A black guard wraps the underside of a toy robot's white forearm. The forearm splits on the upright plane through its axis, and each half keeps its own half of the guard. One shape should serve both halves and both arms.

Datum: the forearm's axis, with z toward the hand and x up. The skin has a radius of 12.7 mm from z 16 to 31. A heel ends at z 15. A raised panel on each flank starts 4.8 mm above the axis. In the seam at the bottom are two notches through the 1.8 mm wall, at z 19.5 and 27.5, each 2.7 mm long and 1.65 mm wide to either side. At z 23.5 on the seam a moulding mark may stand 0.4 mm proud.

Children hold the arm here to pose it. 400,000 a year.

The notches lie evenly about z 23.5, so a guard that is symmetrical about that plane can be turned round to fit the other half. One mould then makes all 400,000.

It is a quarter ring from z 16.5 to 30.5, with 0.1 mm of play over the skin and its outside 2.4 mm above it. From the axis a plain end runs 3 mm up the flank and stops short of the panel. Three grooves 1 mm deep give fingers some grip.

Two tabs, 2.6 by 1.6 mm, enter the notches and set the guard's place along and round the arm while it is cemented. Each fills its own side of the notch and leaves the other side to the second guard. A shallow pocket between the tabs clears the moulding mark, which would otherwise hold the guard off its seat. Black ABS, injection moulded, keeps its colour however much it is handled.

The model, in CadQuery:

```python
"""Forearm guard. Half of the ribbed band under a forearm, located by two tabs and cemented to one forearm half; z is the forearm's axis, x is up. It fits either way round."""

import math
import cadquery as cq

PLAY = 0.1  # between mouldings that sit in each other
RELIEF_W, RELIEF_DEPTH = 4, 0.5  # room for a gate's vestige in a cemented seat
FOREARM_D = 25.4
GUARD_FROM, GUARD_TO, GUARD_T, GUARD_RISE, GUARD_GROOVES = 16.5, 30.5, 2.4, 3, (20.2, 23.5, 26.8)
GUARD_TABS, GUARD_TAB = (19.5, 27.5), (2.6, 1.6)  # along; length and width. They sit in notches of the forearm's seam


def turned(profile, arc=360):
    """The profile (radius, height) revolved about the z axis, from +y."""
    return cq.Workplane("YZ").polyline(profile).close().revolve(arc, (0, 0), (0, 1))


def guard_relief():
    """A pocket between the guard's tabs, over the forearm's gate"""
    return cq.Workplane("XY", origin=(-FOREARM_D / 2, 0, (GUARD_FROM + GUARD_TO) / 2)).box(2 * RELIEF_DEPTH, RELIEF_W, RELIEF_W)


inner, outer = FOREARM_D / 2 + PLAY, FOREARM_D / 2 + GUARD_T
band = [(inner, GUARD_FROM), (outer - 0.6, GUARD_FROM + 0.2), (outer, GUARD_FROM + 0.9), (outer, GUARD_TO - 0.9), (outer - 0.6, GUARD_TO - 0.2), (inner, GUARD_TO)]

guard = turned(band, 90)
for z in GUARD_GROOVES:
    guard = guard.cut(turned([(outer + 0.2, z - 0.8), (outer - 1, z - 0.4), (outer - 1, z + 0.4), (outer + 0.2, z + 0.8)], 90))

plain_end = cq.Workplane("YZ").polyline(band).close().extrude(GUARD_RISE, taper=math.degrees(math.atan(0.25 / GUARD_RISE)))  # the plain end

tabs = (
    cq.Workplane("YZ", origin=(-inner - 0.4, 0, 0))  # tabs
    .pushPoints([(GUARD_TAB[1] / 2, z) for z in GUARD_TABS])
    .rect(GUARD_TAB[1], GUARD_TAB[0])
    .extrude(2.2)
)

result = guard.union(plain_end).union(tabs).cut(guard_relief())
```
